We need 120 a year of an upright for the frame of a spraying robot; it stands between a bottom rail and a top rail 317.5 mm apart, beside the door opening. Measured from its foot, the door's edge is held on its outer face by M5 screws at 15, 155 and 295 mm; the door ends 9 mm past the screws' line, and a fixed panel starts 1 mm further on and needs backing too. On the side toward the wheel a 40 mm square rail ends against it, centred at 110 mm, and brings up to 1,250 N upward and 100 N·m of bending from the wheel, in air that is damp with spray.

The outer face must back two sheets at once. A 40 mm tube centred on the screws reaches 20 mm past them: 9 mm for the door, 1 mm of gap and 10 mm for the panel, of which 7 mm are flat before the tube's corner rounds off. It also gives the incoming rail a face of its own size to be welded to.

S235 with 1.5 mm walls is enough. Even if all 100 N·m went into one half of the post, a section modulus of 2,750 mm³ would hold it to 36 MPa, and the 1,250 N adds about 5.5 MPa.

The post is sawn square to 317.5 mm, so the two rails sit on its ends and set the frame's height. Three 7 mm holes in the outer wall take rivet nuts, since nobody can reach inside once it is welded in. They are drilled in a jig and masked for the powder coat.

The model, in FreeCAD:

```python
"""Door post, drawn lying along X about its middle: its foot is the end toward -X, and its outer face looks to +Z."""

import FreeCAD as App
import Part
from FreeCAD import Vector

X = Vector(1, 0, 0)
Z = Vector(0, 0, 1)
RIVET_NUT = {5: 7, 8: 11}
TUBE = 40
LIGHT_WALL = 1.5
SKIRT_Z, DECK_Z, DECK_T = 130, 530, 2.5
SILL_Z, FRAME_Z = SKIRT_Z + TUBE, DECK_Z - DECK_T
POST_L = FRAME_Z - TUBE - SILL_Z
POST_Z = SILL_Z + POST_L / 2
DOOR_SIDE_ZS = (185, 325, 465)


def rounded_bar(length, w, h, r):
    """A bar along X about the origin, with its long edges rounded."""
    bar = Part.makeBox(length, w, h, Vector(-length / 2, -w / 2, -h / 2))
    long_edges = [e for e in bar.Edges if e.BoundBox.XLength > length / 2]
    return bar.makeFillet(r, long_edges)


def holes(shape, d, places, depth):
    """Holes from each place: to a depth each way."""
    drills = [Part.makeCylinder(d / 2, 2 * depth, at - Z * depth, Z) for at in places]
    return shape.cut(drills)


DOOR_POST_HOLES = [(Vector(z - POST_Z, 0, TUBE / 2), RIVET_NUT[5]) for z in DOOR_SIDE_ZS]
length = POST_L
w = TUBE
h = TUBE
wall = LIGHT_WALL
drilled = DOOR_POST_HOLES

tube = rounded_bar(length, w, h, 2 * wall).cut(
    rounded_bar(length, w - 2 * wall, h - 2 * wall, wall)
)
for place, d in drilled:
    tube = holes(tube, d, [place], 2 * wall)

result = tube
Part.show(result)
```
